- Keeps 100 mm long shafts, lying across a conveyor, from wandering sideways.
- Datum: the conveyor's rear shaft. Distances run forward from it, heights upward.
- Shafts are 20 mm thick; their axes travel at height 48 on a chain lane and 52.5 on a belt whose surface is at 42.5.
- Held by two M6 studs from the conveyor's side plate, at distances 113.4 and 553.4, height 56. The studs set the guide's distance from the lane's middle.
- At its widest setting, 15 mm lie between the guiding face and the side plate, and M6 nuts of 5.2 mm must fit there.
- Gripper fingers come down as far forward as 55.5.
- The front shaft is at 667. Covers lie at height 76.
- Pushes of a few newtons; coolant.
- Three per machine, 360 a year.

A straight bar does this, so I saw it from 30 x 8 mm aluminium flat. Coolant doesn't rust it, and apart from breaking the cut edges and the yellow paint, the only other work is two M6 threads.

Thickness is a balance. Eight millimetres gives the studs a full thread, and in the tightest setting it leaves 7 mm to the side plate for a 5.2 mm nut.

The threads sit 10 mm above the lower edge, which puts the bar between heights 46 and 76. It clears the belt by 3.5 mm, so it never rubs, yet it still covers the shafts' axes on the belt and most of their end faces on the chain lane. Its top is level with the covers.

The bar begins 72 mm from the rear shaft, 16.5 mm clear of the descending fingers, and ends at 650 mm, just short of the front shaft. That makes it 578 mm long. Both faces are alike, so it serves either side of a lane.

CAD program (FreeCAD, mm):

```python
"""Side guide. y = 0 is the rear shaft's axis and forward is -y; z = 0 is the bar's lower edge, at height 46.
GUIDE_LOW and GUIDE_STUD_Z count from the floor, 960 below that axis."""

import FreeCAD as App
import Part
from FreeCAD import Vector

RIGHT = Vector(1, 0, 0)
FEED_PITCH = 12.7
FEED_LINKS = 120
TEETH = 15
AXLE_SPAN = (FEED_LINKS - TEETH) / 2 * FEED_PITCH
LANE_Y = -AXLE_SPAN / 2
GUIDE_H, GUIDE_T, GUIDE_SPAN, GUIDE_LOW, GUIDE_STUD_Z, GUIDE_STUDS = 30, 8, (-650, -72), 1006, 1016, (-220, 220)

guide = Part.makeBox(GUIDE_T, GUIDE_SPAN[1] - GUIDE_SPAN[0], GUIDE_H, Vector(0, GUIDE_SPAN[0], 0))
for y in GUIDE_STUDS:
    guide = guide.cut(Part.makeCylinder(6 / 2, GUIDE_T + 2, Vector(-1, LANE_Y + y, GUIDE_STUD_Z - GUIDE_LOW), RIGHT))

result = guide
Part.show(result)
```
